- Forms the idle end of a robot vacuum's brush roller and carries it in a ball bearing.
- Datum: the end face of the roller's core, an ABS rod 15.5 mm across. A hole 4 mm wide and 7 mm deep is drilled in its centre.
- The bearing is 4 x 9 x 4 mm. Its near face is 8.3 mm out from the datum, and its inner ring needs a shoulder.
- The bearing sits in a cap that doesn't turn. The cap begins 7.7 mm out, and its end wall 12.7 mm out.
- Between 5.7 and 7.5 mm out, the shaft passes a slot 12.6 mm wide in the housing's end wall.
- 1,200 rpm. This end passes no drive torque. A cable caught beside it pulls with up to 14 N.
- It must never come out of the core. Hair and dust all round.
- 60,000 robots a year, one in each.

The core is ABS, so this plug is ABS too, and one glue bites equally on both. It has a spigot 6.5 mm long that tapers from 3.94 to 3.82 mm, which leaves room for glue in the drilled hole. A collar 11.2 mm across adds a second glued face and sets the plug square.

Beyond the collar a 5 mm neck passes the housing's slot and ends in a shoulder at 8.3 mm. A bare neck leaves 3.8 mm open all round in the slot, so hair can wind round it and work into the bearing. The collar's rim therefore runs on to 7.2 mm out as a ring 1.5 mm thick, open toward the bearing. Its draft brings it to 11 mm across in the slot, which leaves 0.8 mm there and 0.5 mm before the cap. From the shoulder on, the journal, 4.04 mm in diameter, is a light press in the bearing, and its tip is tapered for entry.

The worst case is 14 N at the bearing's middle, 10.3 mm out. If the collar's glue carried nothing, the spigot's root would see 144 N mm / 6.0 mm³ = 24 MPa, which ABS stands.

Every section is round and the ring opens toward the journal, so the mould parts under the collar and is fed through the journal's end. The cap's end wall is only 0.4 mm beyond that end, so the gate's stub may stand out 0.2 mm at most.

The model, in OpenSCAD:

```openscad
// Roller end, built along the roller's axis: the core's end face, the datum, lies at z = 71.5, and the bearing is on the +z side of it.

$fn = 96;

CORE_X = [-69.5, 76];
APEX_X = 4.5;
CAP_X = [83.7, 89.7];

SPIGOT = [4, 7];

// [r, z] of a pin that is glued into a hole of that size, from its tip to its root at z = 0.
function spigot(d, depth) = [
    [0, 0.5 - depth],
    [d / 2 - 0.4, 0.5 - depth],
    [d / 2 - 0.09, 1 - depth],
    [d / 2 - 0.03, 0]
];

end = CORE_X[1] - APEX_X;
shoulder = CAP_X[0] + 0.6 - APEX_X - end;
rim = CAP_X[0] - 0.5 - APEX_X - end;  // the collar's rim runs on through the housing's slot as a ring, and keeps hair off the neck

module plug() {
    translate([0, 0, end])
        rotate_extrude()
            polygon(concat(spigot(SPIGOT[0], SPIGOT[1]), [
                [5.6, 0],
                [5.5, rim],
                [4.05, rim],
                [4, 2.2],
                [2.5, 2.4],
                [2.4, shoulder],
                [2.02, shoulder],
                [2.02, shoulder + 3.7],
                [1.7, shoulder + 4],
                [0, shoulder + 4]
            ]));
}

plug();
```
